After the magnets are on, each motor's rotor is balanced in two planes by taking metal away, and the rotor itself mustn't be drilled. I need a piece for each end that gives up that metal. Two per motor, 6,000 a year.

It sits on the shaft's ground seat, 40.06 mm (+0.016/0), hard against the end of the rotor. The space along the shaft is 4 mm, next to a 45 mm collar at one end. The rotor's magnets lie between radius 31 and 35.8 mm and reach almost to its end face; the stator bore around it all is 74 mm. The rotor weighs 7.5 kg and turns at 3,800 rpm. It runs about 100 K above the temperature at which it is assembled, and the piece must stay tight then. It mustn't draw flux from the magnets.

The piece lies right beside the magnets' ends, so it has to be non-magnetic: carbon steel would short part of their flux. Brass would do too, but grows even more with heat. I take stainless 303, which turns and drills easily, and part it off hollow bar.

It fills the 4 mm of length. The outside is 68 mm, which covers 3 mm of the magnets' height and stays 3 mm clear of the stator bore. A 6 mm hole sunk 3 mm deep with a flat-ended cutter at a radius of 28 mm removes 0.67 g, or 19 g mm, which is a useful step for a 7.5 kg rotor. It mustn't go through: the rotor lies hard against the ring, and a drill's point would cut into it. The last 1 mm stays as a floor.

The ring is shrunk on. With the bore at 40 JS7 the grip is at least 0.047 mm cold. Stainless outgrows the steel shaft by about 0.02 mm over 100 K, so about 0.025 mm is left. Chamfers of 0.5 mm on the bore lead it onto the seat.

The part in CadQuery (millimetres):

```python
"""Balance ring."""

import cadquery as cq

lead_in = 0.5
core_d = 40
rotor_hub_d = 68
balance_ring = 4

ring = (
    cq.Workplane("XY")
    .circle(rotor_hub_d / 2)
    .circle(core_d / 2)
    .extrude(balance_ring)
    .edges("%CIRCLE")
    .edges(cq.selectors.RadiusNthSelector(0))
    .chamfer(lead_in)
)

result = ring
```
